12,000 a year of a small pinion with its axle, for a servo's gear train. Count heights from the underside of the wheel's roof, the wheel that drives it.

That roof is 1.5 mm thick and is pressed on the pinion; it brings 0.174 N m at stall. The pinion drives a wheel of module 0.4, 35 teeth, 20° and shift -0.4, 9 mm away, with its teeth from 1.85 to 3.85. The reduction is 3.5.

It is carried by two fixed bushes with 2.01 mm bores, one from -2.95 to -0.05, the other from 4.1 to 6.2, closed above. Their inner faces take the end thrust. It turns at up to about 1,200 rpm, in grease.

A reduction of 3.5 on 35 teeth leaves 10 teeth, with a root radius of only 1.66 mm. A 2 mm bore would leave 0.66 mm under them, so pinion and axle are one piece, turned from bar.

The tooth force is 0.174 / 0.002 = 87 N, and 87 / (2 x 0.4) x 3.2 gives 350 MPa at the root. Tempered steel would bear that, but not the contact pressure on the flanks, which is over 1,500 MPa. That needs case-hardened 16MnCr5. The journals are ground afterwards to 1.995 mm, which gives 0.015 mm of play in the bushes.

The teeth are hobbed right through over 4 mm. Along the lowest 1.5 mm their tips are turned down to 2.1 mm radius, where they key into the wheel's roof. The ends of the teeth stand out beyond the journals as thrust faces. The axle reaches 2.8 mm below the teeth and 2 mm above, and stops short of the closed end.

The part in CadQuery (millimetres):

```python
"""Second pinion."""

from math import acos, cos, pi, radians, sin, tan
import cadquery as cq

PRESSURE_ANGLE, ROOT_ROUND = 20, 0.3
MODULE, TEETH, SHIFT, BACKLASH = 0.4, 10, 0.4, 0.01

PITCH_R = MODULE * TEETH / 2
TIP_R = PITCH_R + MODULE * (1 + SHIFT)
ROOT_R = PITCH_R - MODULE * (1.25 - SHIFT)
STUB_R = round(PITCH_R + 0.3 * MODULE, 1)  # a pinion's teeth are turned down to this radius where they key into their wheel

HAT_Z = 2.8
HAT_H = 6.4
HAT_ROOF = 1.5
HAT_D = 9.4
GEARS_TOP = 11.7
SECOND_PINION_Z = HAT_Z + HAT_H - HAT_ROOF
SECOND_PINION_L = GEARS_TOP - SECOND_PINION_Z
ARBOR_D, ARBOR_BELOW, ARBOR_ABOVE = 1.995, 2.8, 2  # the second pinion is cut on its arbor, which turns in two bushes
RELIEF_H = 0.2  # chamfer on the axle's ends


def polar(r, angle):
    return (r * cos(angle), r * sin(angle))


def toothed():
    """Involute outline with a tooth on +X and round roots."""
    involute = lambda a: tan(a) - a
    alpha, step = radians(PRESSURE_ANGLE), 2 * pi / TEETH
    base = PITCH_R * cos(alpha)
    at_base = (pi / 2 + 2 * SHIFT * tan(alpha)) / TEETH - BACKLASH / (2 * PITCH_R) + involute(alpha)
    start = ROOT_R + ROOT_ROUND * MODULE
    radii = [start + (TIP_R - start) * (k / 6) ** 1.2 for k in range(7)]
    flank = [(r, at_base - involute(acos(min(base / r, 1)))) for r in radii]
    foot, crest = flank[0][1], flank[-1][1]
    outline = cq.Workplane("XY").moveTo(*polar(start, -foot))
    for a in (k * step for k in range(TEETH)):
        outline = (
            outline
            .spline([polar(r, a - half) for r, half in flank[1:]], includeCurrent=True)
            .threePointArc(polar(TIP_R, a), polar(TIP_R, a + crest))
            .spline([polar(r, a + half) for r, half in flank[-2::-1]], includeCurrent=True)
            .threePointArc(polar(ROOT_R, a + step / 2), polar(start, a + step - foot))
        )
    return outline.close()


turned_off = cq.Workplane("XY").circle(HAT_D / 2).circle(STUB_R).extrude(HAT_ROOF)
gear = toothed().extrude(SECOND_PINION_L).cut(turned_off)

arbor = (
    cq.Workplane("XY", origin=(0, 0, -ARBOR_BELOW))
    .circle(ARBOR_D / 2)
    .extrude(ARBOR_BELOW + SECOND_PINION_L + ARBOR_ABOVE)
    .edges("%CIRCLE")
    .chamfer(RELIEF_H)
)

result = arbor.union(gear)
```
